In a servo motor's aluminium front shield, the outer ring of the front bearing loosens in its seat when warm and must be kept from creeping or moving back under 98 N; 20,000 motors are built a year. Taking the ring's rear face as datum, the ring is 52 mm across and stands 0.2 proud of the hub round it, and three M3 screws come through from the front, evenly spaced on an 80 mm circle, and end 3 mm behind the datum. The bearing's inner ring, 33.6 across, and a 31 mm shaft shoulder turn inside, and near the screws the coil ends begin 5 mm behind the datum.

A flat plate does this, so it is stamped from 3 mm DC01 and zinc plated. Three millimetres gives the M3 screws one diameter of thread in steel and leaves 2 mm to the coil ends. The threads are in the plate itself, because there is no room for nuts.

The bore is 45 mm. It laps 3.5 mm over the outer ring and stays well clear of the turning parts.

Three ears, 9 mm wide, reach out to the screws from a 64 mm ring. The screws draw them down the 0.2 mm by which the bearing stands proud, so they act as stiff springs and keep pressing when the seat grows. I estimate 300 to 750 N over the bearing's width tolerance, to be tested; the thrust is 98 N. A 4 mm radius eases each ear's root, where it bends.

The part in build123d (millimetres):

```python
"""Retainer."""

from math import cos, radians, sin, sqrt
from build123d import *

RETAINER_CIRCLE = 80
RETAINER_T, RETAINER_D, RETAINER_BORE, RETAINER_EAR_D = 3, 64, 45, 9


def polar(r, angle):
    return r * cos(radians(angle)), r * sin(radians(angle))


def circle_of(d, count, first=0):
    return [polar(d / 2, first + 360 * k / count) for k in range(count)]


def disc(d, z, places=((0, 0),), plane=Plane.XY):
    with BuildSketch(plane.offset(z)) as sketch:
        with Locations(*places):
            Circle(d / 2)
    return sketch.sketch


def drilled(plane, places, d, depth):
    """Holes that go in behind the plane."""
    extrude(disc(d, 0, places, plane), -depth, mode=Mode.SUBTRACT)


with BuildPart() as part:
    with BuildSketch() as sketch:
        Circle(RETAINER_D / 2)
        with PolarLocations(RETAINER_CIRCLE / 2 - 6, 3):
            SlotCenterToCenter(12, RETAINER_EAR_D)
        fillet([v for v in sketch.vertices() if abs(sqrt(v.X**2 + v.Y**2) - RETAINER_D / 2) < 1e-6], 4)
        Circle(RETAINER_BORE / 2, mode=Mode.SUBTRACT)
    extrude(amount=RETAINER_T)
    drilled(Plane.XY.offset(RETAINER_T), circle_of(RETAINER_CIRCLE, 3), 3, RETAINER_T)  # M3 through

result = part.part
```
